When the lid of a gel tank goes on, two metal tongues under it slide straight down and must find a sprung connection to one plug post. From a fixed 2 mm peg and the seat round it, the post's M4 stud is 9.5 mm to one side, under a 9 mm washer; the tongues, 7 mm wide, have their inner faces 20 mm either side of the peg, square to that line, and pass a contact point about 5 mm above the seat, where each needs about 4 N sideways. Supports stand 15.5 mm out on both sides, 6.1 mm below the seat, the lid's ceiling is 11.9 mm above it, buffer may splash, and the yearly need is 4,000.

One leaf does the work of conductor and two springs. It is phosphor bronze strip, 0.4 x 7 mm, laser-cut, bent and gilded so that splashes do not spoil the contact. A tab with a 4.3 mm hole goes under the post, and a 2.2 mm hole on the peg keeps the leaf square.

Each arm falls to a knee before it rises to its crest, which makes the spring longer than the height above the seat allows. At 4 N the knee sees 4 x 10.6 mm / 0.187 mm³, about 230 MPa. The shape is as seated; the knees are formed 7.5° wider, so each arm gives about 1.4 mm. The knee rides 0.2 mm above its support, which catches it when a tongue drags the arm down. Beyond the crest the tip turns inward to lead the tongue past.

CAD program (build123d, mm):

```python
"""Cathode bridge."""

from math import cos, radians
from build123d import *

TOWER_X = 78
WASHER_D = 7
CONTACT_X = -87.5
TONGUE_Y = 20
LINK_Z = 110.5
ANODE_TERMINAL_Y = 8
TAB_D = 9
TAB_HOLE = 4.3
PEG_D = 2
STRIP_T = 0.4
STRIP_W = 7
STRIP_R = 1.5
STRIP_BEND = 2.5
ARM_ROOT = 6.5
ARM_WAYS = (-35, 80, 128)
ARM_FLARE = 6
CREST_Z = 115


def tee_outline(reach):
    """Outline for the leaf's flat middle, about its peg: a tab that goes under the plug post, and two arms that reach so far, cut short below."""
    plug = -CONTACT_X - TOWER_X
    with BuildSketch() as tee:
        RectangleRounded(STRIP_W, 2 * reach, STRIP_R)
        Rectangle(plug, TAB_D, align=(Align.MIN, Align.CENTER))
        fillet(tee.vertices().filter_by(lambda v: abs(v.X - STRIP_W / 2) < 0.01 and abs(v.Y) < STRIP_W), 1)
        Circle(PEG_D / 2 + 0.1, mode=Mode.SUBTRACT)
        with Locations((plug, 0)):
            Circle(TAB_D / 2)
            Circle(TAB_HOLE / 2, mode=Mode.SUBTRACT)
    return tee.sketch


LINK_REACH = ANODE_TERMINAL_Y + WASHER_D / 2 + 0.5


def bent_strip(points, thick, bend):
    """A strip with round corners that follows these (y, z) points of its middle plane."""
    with BuildPart() as strip:
        with BuildSketch(Plane.YZ):
            with BuildLine():
                FilletPolyline(*points, radius=bend + thick / 2)
            trace(line_width=thick)
        extrude(amount=STRIP_W / 2, both=True)
        fillet(strip.edges().filter_by(lambda e: abs(e.length - thick) < 0.001), STRIP_R)
    return strip.part


def arm_points():
    """Tip, crest, knee and root of one arm, and the other's in return."""
    fall, rise, flare = (Vector(1, 0).rotate(Axis.Z, way) for way in ARM_WAYS)
    root, centre = Vector(ARM_ROOT, STRIP_T / 2), Vector(TONGUE_Y - STRIP_BEND - STRIP_T, CREST_Z - LINK_Z + STRIP_T)
    crest = centre + (rise - flare).normalized() * (STRIP_BEND + STRIP_T / 2) / cos(radians(rise.get_angle(flare) / 2))
    knee = root + fall * (crest - root).cross(rise).Z / fall.cross(rise).Z
    arm = [(at.X, at.Y) for at in (root, knee, crest, crest + flare * ARM_FLARE)]
    return [(-y, z) for y, z in reversed(arm)] + arm


tee = tee_outline(LINK_REACH)
with BuildPart() as bridge:
    add(bent_strip(arm_points(), STRIP_T, STRIP_BEND))
    Hole(PEG_D / 2 + 0.1)
    with BuildSketch():
        add(tee)
        Rectangle(4 * TAB_D, TAB_D + 2, mode=Mode.INTERSECT)
    extrude(amount=STRIP_T)

result = bridge.part
```
